Inside the output gear of a small toy gearbox, this part passes torque from gear to hub and lets go when a joint is blocked. It must hold 0.72 N m, the motor's most, and slip before 1.0 N m, where the teeth fail. Measured from the hub's axis and the floor of its pocket, the room is a ring from radius 4.55 to 7.2 mm and 3.3 mm high; two opposite slots, 2.1 mm wide, lead through the hub's crown to radius 8.7. Beyond it the acetal gear's bore of radius 8.8 has 16 notches, 0.5 mm deep and 1.8 mm wide at the mouth, with flanks 38° from the radius. It runs greased, slips rarely, and 250,000 are needed a year.

A ring with two pawls does both jobs in one moulding, with no separate springs to fit into a pocket this small. Acetal is springy and slides well on the gear.

The pawls pass through the slots and reach into the notches, out to radius 9.3. To slip, each must move in by 0.5 mm. The ring is 1 mm thick, 3 mm high and 6 mm in mean radius, so this takes F = 1.0 x 2,700 x 0.25 / (0.149 x 216) = 21 N. The torque also presses each pawl against the side of its slot, so it rubs there as well as on the flank. With friction of 0.25 at both, a pawl with flanks of 38° would let go at 21 / (tan 24° - 0.25) = 108 N, and 2 x 108 x 9 mm gives 1.9 N m.

That is 0.9 N m too late to save the teeth. The flanks of the pawls therefore lie 49° from the radius: with that friction, this gives 21 / (tan 35° - 0.25) = 47 N a pawl, and 0.85 N m. The gear's designer is asked to give the notches flanks of 49° too, still 0.5 mm deep and 1.8 mm wide at the mouth.

The strain is about 3 %, acceptable for rare slips. Gaps of 0.95 mm inside and 0.7 outside let the ring go oval. The weak spot is friction: at 0.15 the flanks of 49° would slip at 0.54 N m, below the motor's most, and those of 38° at 0.91 N m, so the grease has to be tested before the moulds are cut, and the flanks set by the friction found: 49° keeps between 0.72 and 1.0 N m from 0.22 to 0.28, 38° does so from 0.11 to 0.16, and friction between these needs an angle between.

CAD program (build123d, mm):

```python
"""Clutch spring."""

import math
from build123d import *

PLAY = 0.2


def tan(angle):
    return math.tan(math.radians(angle))


def polar(radius, angle, centre=(0, 0)):
    return centre[0] + radius * math.cos(math.radians(angle)), centre[1] + radius * math.sin(math.radians(angle))


def turned(point, angle):
    return polar(math.hypot(*point), math.degrees(math.atan2(point[1], point[0])) + angle)


def rect(x0, x1, y0, y1, radius=0):
    return [(x0, y0, radius), (x1, y0, radius), (x1, y1, radius), (x0, y1, radius)]


def mirrored(points):
    """An outline that is symmetric about the x axis, from its upper side."""
    return [*points, *((p[0], -p[1], *p[2:]) for p in reversed(points) if p[1])]


def outline(points, z=0.0, inset=0.0):
    """A closed wire through corners (x, y) or (x, y, radius)."""
    spots = [Vector(p[0], p[1], z) for p in points]
    hand = math.copysign(1, sum(a.X * b.Y - b.X * a.Y for a, b in zip(spots, spots[1:] + spots[:1])))
    corners = []
    for k, spot in enumerate(spots):
        a, b = (spot - spots[k - 1]).normalized(), (spots[(k + 1) % len(spots)] - spot).normalized()
        spot += Vector(-a.Y - b.Y, a.X + b.X) * (hand * inset / (1 + a.dot(b)))
        radius = points[k][2] if len(points[k]) > 2 else 0
        radius = radius and max(radius - inset * hand * math.copysign(1, a.cross(b).Z), 0.1)
        half = math.acos(a.dot(b)) / 2
        corners.append((spot - a * radius * math.tan(half), spot + (b - a).normalized() * radius * (1 / math.cos(half) - 1), spot + b * radius * math.tan(half), radius))
    edges = []
    for this, following in zip(corners, corners[1:] + corners[:1]):
        edges += ([Edge.make_three_point_arc(*this[:3])] if this[3] else []) + [Edge.make_line(this[2], following[0])]
    return Wire(edges)


def prism(points, z0, z1, draft=0.0, at=Plane.XY):
    """The outline at z0, carried to z1 and narrowing by the draft."""
    if not draft:
        return at.location * Solid.extrude(Face(outline(points, z0)), (0, 0, z1 - z0))
    return at.location * Solid.make_loft([outline(points, z0), outline(points, z1, abs(z1 - z0) * tan(draft))], ruled=True)


def spun(points, at=Plane.XY, angle=360):
    """A profile (radius, z) turned about z."""
    return at.location * Solid.revolve(Face(Plane.XZ.location * outline(points)), angle, Axis.Z)


CROWN_R = (7.2, 8.7)
CROWN_Z = (9.9, 10.7, 14)
CLUTCH_R = (5.5, 6.5)
PAWL = 2
PAWL_LIFT = 0.5
PAWL_FLANK = 49  # from the radius; the gear's notches have 38 until they are changed to match


def pawl(angle, root):
    """The outline of a pawl, and of the notch that it lies in."""
    bore, half = CROWN_R[1] + PLAY / 2, PAWL / 2
    return [turned(p, angle) for p in mirrored([(bore + PAWL_LIFT, half - (PAWL_LIFT + 0.1) * tan(PAWL_FLANK)), (bore - 0.1, half), (root, half)])]


high = CROWN_Z[2] - CROWN_Z[1] - 0.3
with BuildPart() as spring:
    add(spun(rect(*CLUTCH_R, 0, high)))
    add([prism(pawl(angle, sum(CLUTCH_R) / 2), 0, high) for angle in (0, 180)])

result = spring.part
```
